Two upright supports carry the hinges of a robot's powered lid, one on each side. Coordinates are (forward, up) from the hinge axis, in mm.

- Hinge pin: a shoulder screw with an M6 thread, 11 long, entering from the side.
- Bulkhead: a 2.3 mm sheet, its rear face at 46 forward, reaching up to -217. It has M4 clearance holes at -264 and -225.
- Top plate: underside at -18.3, with an M4 hole at 31 forward. Its opening for the support ends at 26 forward.
- Roof: underside at 9, with an M4 hole at 12 forward.
- A mast's stay is held by two M4 screws at (1, -89) and (1, -62).
- On one side the lid's actuator stands on a block held by two M5 screws at (25, -252) and (25, -240).
- Load there: 1.3 kN between hinge and actuator foot when the open lid is pushed. It acts up to 25 mm to the side of the support's mid-plane.
- 24 a year.

When the open lid is pushed, the actuator draws its foot and the hinge toward each other. If one plate holds both, that force closes inside it and the thin bulkhead sees little of it. So I cut the support from 9.53 mm 6061 plate on the laser, with a tall leg from bulkhead to roof.

The foot is 32 mm wide and lies 55 mm high against the bulkhead. A shoulder carries the top plate, and a 28 mm wide head goes through its opening up to the roof. All three edges have M4 threads, 9 mm deep, in the middle of the thickness. The plate therefore fits either side of the robot unchanged.

The hinge pin screws straight into the plate. Clearance holes take the screws of stay and actuator block.

A 12 mm wide slot lightens the leg. Beside it 14.3 x 9.53 mm of metal remain: 1.3 kN x 25 mm gives about 150 MPa across the plate, and up to about 55 more comes from compression and bending in its plane. Yield is 276.

CAD program (CadQuery, mm):

```python
"""Hinge pylon. u is the robot's y (forward), v its z (up), both from the robot's origin: the hinge axis lies at (254, 699). The ring is the top plate."""

import math

import cadquery as cq

PITCH = {3: 0.5, 4: 0.7, 5: 0.8, 6: 1.0, 8: 1.25, 10: 1.5}  # ISO 261 coarse
CORE = {3: 2.5, 4: 3.3, 5: 4.2, 6: 5.0, 8: 6.8, 10: 8.5}  # tap drills
CLEAR = {3: 3.4, 4: 4.5, 5: 5.5, 6: 6.6, 8: 9.0}  # ISO 273 medium
SHEET = 2.28
FRAME_Y = 300
WALL = 2
LID_TOP = 710
RING_TOP = 683
RING_Z = RING_TOP - SHEET
HINGE_Y = 254
HINGE_Z = 699
HINGE_PIN_M = 6
PYLON_T, PYLON_FOOT, PYLON_HEAD, PYLON_SHOULDER, PYLON_THREAD = 9.53, (268, 428, 483), (244, 272), 292, 9  # ties the hinge to the actuator's foot
PYLON_WINDOW = ((271, 508), (264, 590), 12)  # its ends and width
PYLON_WALL_Z = (435, 474)
PYLON_RING_Y = 285
PYLON_ROOF_Y = 266
FOOT_SCREWS = [(279, 447), (279, 459)]
MAST_Y = 264
MAST_SCREWS = [(-9, -14), (-9, -38)]
STAY_Y = MAST_Y + MAST_SCREWS[0][0]
STAY_SCREWS_Z = (610, 637)


def holes(body, plane, points, d, depth):
    """Holes that go into the piece against the plane's normal."""
    return body.cut(cq.Workplane(plane).pushPoints(points).circle(d / 2).extrude(-depth))


def tapped(body, plane, points, m, depth):
    """Blind threads, drilled three pitches deeper."""
    body = holes(body, plane, points, m, depth)
    return holes(body, plane, points, CORE[m], depth + 3 * PITCH[m])


def round_corners(body, radius, where):
    return body.edges("|Z").filter(lambda e: where(e.Center())).fillet(radius)


PYLON_STAY_SCREWS = [(STAY_Y, z) for z in STAY_SCREWS_Z]


def pylon_ends():
    """The edges that take screws, as (plane, points): against the bulkhead, under the ring and under the roof."""
    return [(cq.Plane((FRAME_Y, 0, PYLON_T / 2), (0, 1, 0), (1, 0, 0)), [(z, 0) for z in PYLON_WALL_Z]),
            *((cq.Plane((0, z, PYLON_T / 2), (1, 0, 0), (0, 1, 0)), [(y, 0)]) for y, z in ((PYLON_RING_Y, RING_Z), (PYLON_ROOF_Y, LID_TOP - WALL)))]


(heel, foot, knee), (rear, front), top = PYLON_FOOT, PYLON_HEAD, LID_TOP - WALL
part = (
    cq.Workplane("XY")
    .polyline([(heel, foot), (FRAME_Y, foot), (FRAME_Y, knee), (FRAME_Y - 14, knee + 10), (front, RING_Z - 35), (PYLON_SHOULDER, RING_Z - 15), (PYLON_SHOULDER, RING_Z), (front, RING_Z), (front, top),
               (rear, top), (rear, RING_Z), (heel - 10, knee + 10)])
    .close()
    .extrude(PYLON_T)
)
part = round_corners(part, 8, lambda v: knee + 1 < v.y < RING_Z - 20)
part = round_corners(part, 1, lambda v: abs(v.y - RING_Z) < 0.1 and v.x > rear + 1 or v.y > top - 1 or v.y < foot + 1)

low, high, width = PYLON_WINDOW
du, dv = high[0] - low[0], high[1] - low[1]
part = part.cut(
    cq.Workplane("XY")
    .pushPoints([((low[0] + high[0]) / 2, (low[1] + high[1]) / 2)])
    .slot2D(math.hypot(du, dv) + width, width, math.degrees(math.atan2(dv, du)))
    .extrude(PYLON_T)
)

face = cq.Plane((0, 0, PYLON_T), (1, 0, 0), (0, 0, 1))
part = holes(part, face, [(HINGE_Y, HINGE_Z)], HINGE_PIN_M, PYLON_T)
part = holes(part, face, FOOT_SCREWS, CLEAR[5], PYLON_T)
part = holes(part, face, PYLON_STAY_SCREWS, CLEAR[4], PYLON_T)
for plane, points in pylon_ends():
    part = tapped(part, plane, points, 4, PYLON_THREAD)

result = part
```
